A radio receiver's thin wire aerial can't stand up by itself, so it runs inside a straight tube at the tail of a drone. Design that tube.

Its lower end is pushed by hand into a soft socket with a 2.7 mm bore, 8.5 mm deep. A soft cap with the same bore covers the top 11.5 mm. The aerial is a 1.13 mm coax that is threaded in from below. Its last 31 mm is the active part for 2.4 GHz and should start at least 40 mm outside the socket. Measured from the bottom of the socket, the tube may be up to 120 mm long before it fouls the carrying case.

It must not screen the signal, and it should bend rather than break when the aircraft rolls over. Two per aircraft make 1,000 a year.

Metal and carbon tube would screen the aerial, so a plastic is needed, and one that survives bending. PA6 does both and comes as extruded tube, so the only work is sawing to length.

An outside diameter of 3 mm stretches the 2.7 mm bores of socket and cap by 0.3 mm, enough to hold without glue. A 0.6 mm wall leaves a 1.8 mm bore, so the 1.13 mm coax threads through easily.

The length is 86 mm. With 8.5 mm in the socket, 77.5 mm stands outside, and an aerial that reaches the tip has its active part starting 46.5 mm from the socket's mouth. The tube also stays 34 mm under the limit set by the case. Both ends are cut square and alike, so it can be fitted either way up.

CAD program (build123d, mm):

```python
"""Antenna tube."""

from build123d import *

TUBE_D, TUBE_WALL, TUBE_L = 3, 0.6, 86

with BuildPart() as tube:
    with BuildSketch():
        Circle(TUBE_D / 2)
        Circle(TUBE_D / 2 - TUBE_WALL, mode=Mode.SUBTRACT)
    extrude(amount=TUBE_L)

result = tube.part
```
